A bent bracket on a lift carriage carries a robot's fork on its level shelf. This part braces the shelf from below against the bracket's upright wall.

Requirements:

- Datum: the inside corner where the shelf's underside meets the wall.
- Both plates are 6 mm thick. The bend has an inside radius of 8 mm.
- The shelf reaches 104 mm out from the wall. The wall reaches 74 mm down.
- Fork, case and bearing bend the shelf with 330 Nm at the wall, shared by four of these parts. Allow twice that when the lift brakes.
- Nothing may hang below the wall's lower edge.
- The bracket is painted after this part is fitted.
- 2,000 a year.

The moment is greatest at the wall and fades toward the shelf's edge, so the brace tapers. It reaches 52 mm down at the wall and 12 mm at its tip, 80 mm out.

With braking, each of the four takes 660 / 4 = 165 Nm. Right at the wall the plate is 6 mm thick and, less its cut corner, 42 mm deep. Its modulus there is 1,760 mm³, so the stress is 94 MPa even if the shelf helps nothing. S235 is enough, and it welds well to a steel bracket.

A 10 mm corner is cut off where the plates meet. Without it the brace would ride on the bend's 8 mm radius and touch neither plate. The lower edge stays 22 mm above the wall's end. Laser cutting makes the whole outline, and nothing is bent or drilled.

The model, in FreeCAD:

```python
"""Knee. The inside corner of shelf and wall lies at y = 84, z = -6; from there the shelf runs toward -y and the wall toward -z."""

import FreeCAD as App
import Part
from FreeCAD import Vector

BAR = 40
BEAM_Y = 110
BRACKET_T = 6


def make_knee():
    y, z = BEAM_Y - BAR / 2 - BRACKET_T, -BRACKET_T
    outline = [(y, z - 10), (y, z - 52), (y - 12, z - 52), (y - 80, z - 12), (y - 80, z), (y - 10, z)]
    points = [Vector(-BRACKET_T / 2, py, pz) for py, pz in outline]
    face = Part.Face(Part.makePolygon(points + points[:1]))
    return face.extrude(Vector(BRACKET_T, 0, 0))


result = make_knee()
Part.show(result)
```
